Design the first phalanx of a prosthetic index finger. Datum: the knuckle axis, with x along the finger. The next joint's axis is parallel, at x = 36.5 mm.

- Knuckle hinge, rubber: round key 5.4 mm across, 12 mm wide, centre at x = 6.8 mm, web 3.2 mm. The gap to the palm is 7 mm, centred on the axis.
- Next hinge: key 5.8 mm, 14 mm wide, 6.3 mm short of its axis, web 3.8 mm, gap 3 mm. It rests bent by 5°.
- Both keys enter from the little finger's side and have beads that snap into grooves.
- A doubled 0.7 mm cord passes 7.5 mm over the knuckle axis and 5.3 mm over the next, on the pad side, with up to 105 N in it.
- The joints bend 80° and 90°, and must stop there.
- Palm ribs flank the knuckle, 15 mm apart at the axis.
- 50 a year, sizes varying with the wearer.

Sizes change with each wearer, so this is a print, in PLA. It lies on its side: both keyholes then stand upright and print round, open at the top with a floor for the key to stop on, and the layers run along the finger.

The keyholes are 0.1 mm tighter than the keys, with a lead-in and two grooves for the beads. At 105 N the knuckle key presses with 105/(5.4 × 12), or 1.6 MPa.

Near the knuckle the body is waisted to about 13.4 mm, on a surface turned about the axis, so it clears the ribs by about 1 mm a side at rest and stays clear as it bends. The far end is bevelled at 45 degrees, half of the joint's 90. The near bevel starts 5 mm above the axis, which leaves a stout jaw over the key, and its crest meets the palm at 80 degrees. The 2 mm cord bore has mouths rounded to 2.5 mm, since the cord bends there under load.

CAD program (FreeCAD, mm):

```python
"""Index finger base."""

import math
import FreeCAD as App
import Part
from FreeCAD import Vector

STIFF_HINGE = dict(span=12.6, key=5.8, web=3.8, width=14, gap=3)  # index, middle finger and thumb, which stay long and pinch
KNUCKLE_HINGE = dict(span=13.6, key=5.4, web=3.2, width=12, gap=7)
HINGES = (KNUCKLE_HINGE, STIFF_HINGE)
KEY_GRIP, SLOT_PLAY = 0.1, 0.2  # a key is so much thicker than its keyhole, a slot so much wider than its web
KEY_ROOT = 0.4
KEY_LEAD = 0.3
BEAD, BEAD_TOP, BEAD_SHARE = 0.4, 0.8, 0.25  # two beads on a key snap into grooves of its keyhole: height, crest, and place as a share of the width
BED_TURN = 50  # on the pad's side a slot curves away by this angle, as a bed for the fully bent web
REST, RANGES, CORD = 5, (80, 90), (7.5, 5.3)
PHALANX = [(0, 14, -7.5, 8.5, 0), (6, 16.5, -8, 9.5, 0), (10, 19, -9, 10.2, 0), (14, 19.5, -9, 10, 0), (17, 19, -9, 8.7, 0), (27, 20, -8.5, 8, 0), (36.5, 19.5, -9, 8.5, 0)]
NECK = [(0, 6.4), (15, 7.7), (18, 10)]  # a finger's base is scooped to pass the ribs: radius from the axis, half width
FULLNESS = (2.8, 2.3)  # of the sections on the pad and on the back; 2 is an ellipse
EDGE, LIP = 0.8, 2.5  # radii round the end faces, and between end face and bevel
HEEL, CREST = 5, 10  # a base phalanx's bevel starts so high over the hinge, which leaves a stout jaw over its key, and runs out so far from the axis
BORE, CORD_RISE = 2, 0.5  # tendon bores; how much higher the tendon runs than its bore's axis
BELL, BELL_TURN, BELL_RISE = 2.5, 50, 1.6  # each mouth curves away: radius under the tendon, angle, and height of its lip over the tendon
OVERRUN = 15  # cuts run so far past a piece

FAR_HINGE = App.Placement(Vector(PHALANX[-1][0], 0, 0), App.Rotation(Vector(0, 1, 0), -REST))
HALF_TURN = App.Placement(Vector(0, 0, 0), App.Rotation(Vector(0, 0, 1), 180))


def even(rows, count):
    """So many rows at even steps, on curves that pass through the given ones and never overshoot them."""
    steps = [math.hypot(b[0] - a[0], max(abs(v - u) for u, v in zip(a[1:5], b[1:5])) / 2) for a, b in zip(rows, rows[1:])]
    rates = [[(v - u) / h for u, v in zip(a, b)] for a, b, h in zip(rows, rows[1:], steps)]
    slopes = [rates[0], *([2 * p * q / (p + q) if p * q > 0 else 0 for p, q in zip(a, b)] for a, b in zip(rates, rates[1:])), rates[-1]]
    out = []
    for i in range(count):
        s, k = i * sum(steps) / (count - 1), 0
        while k < len(steps) - 1 and s > steps[k]:
            s, k = s - steps[k], k + 1
        t, h = s / steps[k], steps[k]
        out.append([(1 + 2 * t) * (1 - t) ** 2 * a + t * (1 - t) ** 2 * h * p + t * t * (3 - 2 * t) * b + t * t * (t - 1) * h * q
                    for a, b, p, q in zip(rows[k], rows[k + 1], slopes[k], slopes[k + 1])])
    return out


def oval(x, y0, y1, z0, z1, above, below, count):
    """Evenly spaced points round one row's section, from the middle of the back."""
    fine = []
    for k in range(401):
        s, c = math.sin(k * math.pi / 200), -math.cos(k * math.pi / 200)
        n = above if c > 0 else below
        r = (abs(s) ** n + abs(c) ** n) ** (-1 / n)
        fine.append(Vector(x, (y0 + y1 + (y1 - y0) * r * s) / 2, (z0 + z1 + (z1 - z0) * r * c) / 2))
    run = [0.0]
    for a, b in zip(fine, fine[1:]):
        run.append(run[-1] + (b - a).Length)
    points, i = [], 0
    for k in range(count):
        s = run[-1] * k / count
        while run[i + 1] <= s:
            i += 1
        points.append(fine[i] + (fine[i + 1] - fine[i]) * ((s - run[i]) / (run[i + 1] - run[i])))
    return points


def section(points):
    curve = Part.BSplineCurve()
    curve.interpolate(Points=points, PeriodicFlag=True, Parameters=[float(k) for k in range(len(points) + 1)])
    return Part.Wire([curve.toShape()])


def rounded_path(points, radius):
    """The edges of an open polyline with rounded corners."""
    edges, start = [], points[0]
    for a, b, c in zip(points, points[1:], points[2:]):
        back, on = (a - b).normalize(), (c - b).normalize()
        half = back.getAngle(on) / 2
        p, q = b + back * (radius / math.tan(half)), b + on * (radius / math.tan(half))
        middle = b + (back + on).normalize() * (radius / math.sin(half) - radius)
        edges += [Part.LineSegment(start, p).toShape(), Part.Arc(p, middle, q).toShape()]
        start = q
    return edges + [Part.LineSegment(start, points[-1]).toShape()]


def tube(points, d):
    """The room of a round bore along a path."""
    path = Part.Wire(rounded_path(points, BELL + BORE / 2))
    profile = Part.Wire([Part.Circle(points[0], points[1] - points[0], d / 2).toShape()])
    return path.makePipeShell([profile], True, False)


def drilled(a, b, d, past=0.0):
    """The room of a straight bore from a to b, which runs past both."""
    way = (b - a).normalize()
    return Part.makeCylinder(d / 2, (b - a).Length + 2 * past, a - way * past, way)


def web_root(hinge):
    """How far from the axis the web ends, and the radius to the key begins."""
    return hinge["span"] / 2 - math.sqrt((hinge["key"] / 2 + KEY_ROOT) ** 2 - (hinge["web"] / 2 + KEY_ROOT) ** 2)


def keyhole(hinge, bend, y, wider=0.0):
    """The hole for one key and the slot for the web, along x from the axis. The slot's pad side has the curve of the web when it is bent so far."""
    half, root, side = hinge["span"] / 2, web_root(hinge), (hinge["web"] + SLOT_PLAY) / 2 + wider
    bed = 2 * root / math.radians(bend) - side
    turn = min(math.radians(BED_TURN), math.asin(min(0.8 * root / bed, 1)))
    r = (hinge["key"] - KEY_GRIP) / 2 + wider
    key = Vector(half, y, 0)

    def on_bed(angle):
        return Vector(root - bed * math.sin(angle), y, side + bed - bed * math.cos(angle))

    def key_root(way):
        """Start, middle and end of the radius from the slot to the key."""
        x = half - math.sqrt((r + KEY_ROOT) ** 2 - (side + KEY_ROOT) ** 2)
        centre = Vector(x, y, way * (side + KEY_ROOT))
        a, b = Vector(x, y, way * side), key + (centre - key) * (r / (r + KEY_ROOT))
        return a, centre + (a + b - centre * 2).normalize() * KEY_ROOT, b

    lip, low, high = on_bed(turn), key_root(-1), key_root(1)
    edges = Part.makePolygon([lip, Vector(0, y, lip.z + lip.x * math.tan(turn)), Vector(0, y, -side), low[0]]).Edges
    edges += [
        Part.Arc(low[0], low[1], low[2]).toShape(),
        Part.Arc(low[2], Vector(half + r, y, 0), high[2]).toShape(),
        Part.Arc(high[2], high[1], high[0]).toShape(),
        Part.LineSegment(high[0], on_bed(0)).toShape(),
        Part.Arc(on_bed(0), on_bed(turn / 2), lip).toShape(),
    ]
    return Part.Wire(edges)


def beads(hinge, d):
    """The grooves for the two beads round a key of that diameter."""
    foot, crest = BEAD_TOP / 2 + 2 * BEAD, BEAD_TOP / 2
    half = hinge["span"] / 2
    outline = [(0, -foot), (d / 2 - BEAD, -foot), (d / 2 + BEAD, -crest), (d / 2 + BEAD, crest), (d / 2 - BEAD, foot), (0, foot), (0, -foot)]
    rings = []
    for way in (1, -1):
        y = way * BEAD_SHARE * hinge["width"]
        profile = Part.Face(Part.makePolygon([Vector(half - r, y + v, 0) for r, v in outline]))
        rings.append(profile.revolve(Vector(half, 0, 0), Vector(0, 1, 0), 360))
    return rings


def key_seat(link, side):
    """The room for a key of that joint which comes in from that side along y: a lead-in, the keyhole with its grooves, and a floor to stop on."""
    hinge, bend = HINGES[link], RANGES[link]
    end = hinge["width"] / 2
    tight, wide = keyhole(hinge, bend, side * end), keyhole(hinge, bend, side * (end + KEY_LEAD), KEY_LEAD)
    room = Part.Face(tight).extrude(Vector(0, -side * hinge["width"], 0))
    lead = Part.makeLoft([tight, wide], True, True)
    entrance = Part.Face(wide).extrude(Vector(0, side * (OVERRUN - end), 0))
    return room.multiFuse([lead, entrance, *beads(hinge, hinge["key"] - KEY_GRIP)])


def phalanx_rows():
    rows = [(x, shift - w / 2, shift + w / 2, back, pad, *FULLNESS) for x, w, back, pad, shift in PHALANX]
    rows[-1] = (rows[-1][0] + EDGE * 3, *rows[-1][1:])  # stock for the slanted end
    return even(rows, 3 * len(rows) - 4)


def pad_height(x):
    """The height of the middle of the phalanx's pad at x."""
    return min(even(phalanx_rows(), 400), key=lambda row: abs(row[0] - x))[4]


def bevel(link):
    """The foot and the crest of the bevel at a joint, seen from the side. Between phalanges two such bevels, in line with the pivot,
    meet at the end of the range, out to the pad and so beyond the tendon."""
    if link == 0:
        return Vector(KNUCKLE_HINGE["gap"] / 2, 0, HEEL), Vector(CREST, 0, pad_height(CREST))
    # A web bends as an arc. This point, toward the pad, is the pivot that gives the same pose at rest and at the stop.
    pivot = Vector(0, 0, web_root(STIFF_HINGE) * math.radians(RANGES[link]) / 6)
    angle = math.radians(RANGES[link] / 2)
    stop = Vector(math.sin(angle), 0, math.cos(angle))
    return pivot + stop * (STIFF_HINGE["gap"] / 2 / stop.x), pivot + stop * CREST


def end_cut(link):
    """What a joint takes off a phalanx: square behind the hinge, bevelled on the pad's side."""
    foot, crest = bevel(link)
    top = foot + (crest - foot) * 2.5
    bottom = Vector(foot.x, 0, -OVERRUN)
    edges = rounded_path([bottom, foot, top], LIP)
    edges += Part.makePolygon([top, Vector(-OVERRUN, 0, top.z), Vector(-OVERRUN, 0, -OVERRUN), bottom]).Edges
    profile = Part.Face(Part.Wire(edges))
    return profile.translated(Vector(0, -OVERRUN, 0)).extrude(Vector(0, 2 * OVERRUN, 0))


def bell_turn(far=False):
    """The corner at which a bore's axis turns toward the pad, under the lip of the near or far bevel, and a point beyond its mouth."""
    joint = 1 if far else 0
    (foot, crest), z = bevel(joint), CORD[joint]
    x = foot.x + (z + BELL_RISE - foot.z) * (crest.x - foot.x) / (crest.z - foot.z)
    along, up = 7 * math.cos(math.radians(BELL_TURN)), 7 * math.sin(math.radians(BELL_TURN))
    if far:
        corner = FAR_HINGE.multVec(Vector(-x, 0, z - CORD_RISE))
        return corner, corner + FAR_HINGE.Rotation.multVec(Vector(along, 0, up))
    corner = Vector(x, 0, z - CORD_RISE)
    return corner, corner + Vector(-along, 0, up)


far_end = (FAR_HINGE * HALF_TURN).toMatrix()
near, near_out = bell_turn()
far, far_out = bell_turn(True)

part = Part.makeLoft([section(oval(*row, 16)) for row in phalanx_rows()], True, False, False, 8)
part = part.cut(end_cut(0))
part = part.cut(end_cut(1).transformed(far_end))
ends = [f for f in part.Faces if not isinstance(f.Surface, Part.BSplineSurface) and f.Area > 8]
part = part.makeFillet(EDGE, [e for f in ends for e in f.Edges if not isinstance(e.Curve, Part.Line)])

neck = [*NECK, (NECK[-1][0], OVERRUN), (0, OVERRUN), NECK[0]]
for way in (1, -1):
    profile = Part.Face(Part.makePolygon([Vector(-r, way * y, 0) for r, y in neck]))
    part = part.cut(profile.revolve(Vector(0, 0, 0), Vector(0, 1, 0), 360))

part = part.cut(key_seat(0, -1))
part = part.cut(key_seat(1, 1).transformed(far_end))
part = part.cut(tube([near_out, near, far, far_out], BORE))
part = part.cut(drilled(near, far, BORE - 0.2, CREST))  # the straight way for the open hand
# a finger rests bent, so its far mouths are cleared between the two ways
part = part.cut(drilled(far, far + FAR_HINGE.Rotation.multVec(Vector(6, 0, 1.5)), BORE - 0.3))

result = part
Part.show(result)
```
